A garden robot goes home when it rains. It notices rain when water joins two metal contacts on top of its plastic lid. Please design the contact; both are the same, 14 mm apart.

Taking the lid's upper face as zero, each contact passes down through a 3.15 mm hole in a boss that ends 7 mm below. Inside, its wire arrives with a crimp ring terminal: eye 3.7 mm, 0.8 mm thick. The lid must stay tight against hose jets at this hole, and the wire must come off for service. The top is wet, carries a small sensing current and is wiped by hand and by leaves. There is no mechanical load beyond that. With two in each machine we need 60,000 a year.

At 60,000 a year a small headed pin suits best: one blow forms the head, and the thread is rolled without cutting. Stainless steel 304, passivated after heading, withstands rain and the sensing current better than a plated pin, whose coating would wear through.

The shank is 3 mm, which leaves a thin, even gap for adhesive in the 3.15 mm hole; the adhesive seals it and keeps the pin from turning. The head is 5.2 mm across and 1.6 high, with a bevelled edge that doesn't catch leaves. It covers the hole and leaves 8.8 mm between the two heads.

Below the lid's face the pin is 12 mm long. The boss takes 7, the terminal 0.8 and an M3 nut 2.4, so 1.8 mm stands out. The M3 thread starts 6.5 mm down, just inside the boss, so the nut can clamp the terminal against the boss.

CAD program (CadQuery, mm):

```python
"""Rain probe. Sealed in with adhesive; its M3 end takes a ring terminal and a nut."""

import cadquery as cq

PROBE_D = 3
PROBE_LENGTH = 12

r = PROBE_D / 2
probe = (
    cq.Workplane("XZ")
    .polyline([(0, -PROBE_LENGTH), (r - 0.3, -PROBE_LENGTH), (r, 0.5 - PROBE_LENGTH), (r, 0), (2.6, 0), (2.6, 1), (2, 1.6), (0, 1.6)])
    .close()
    .revolve(360, (0, 0, 0), (0, 1, 0))
)

result = probe
```
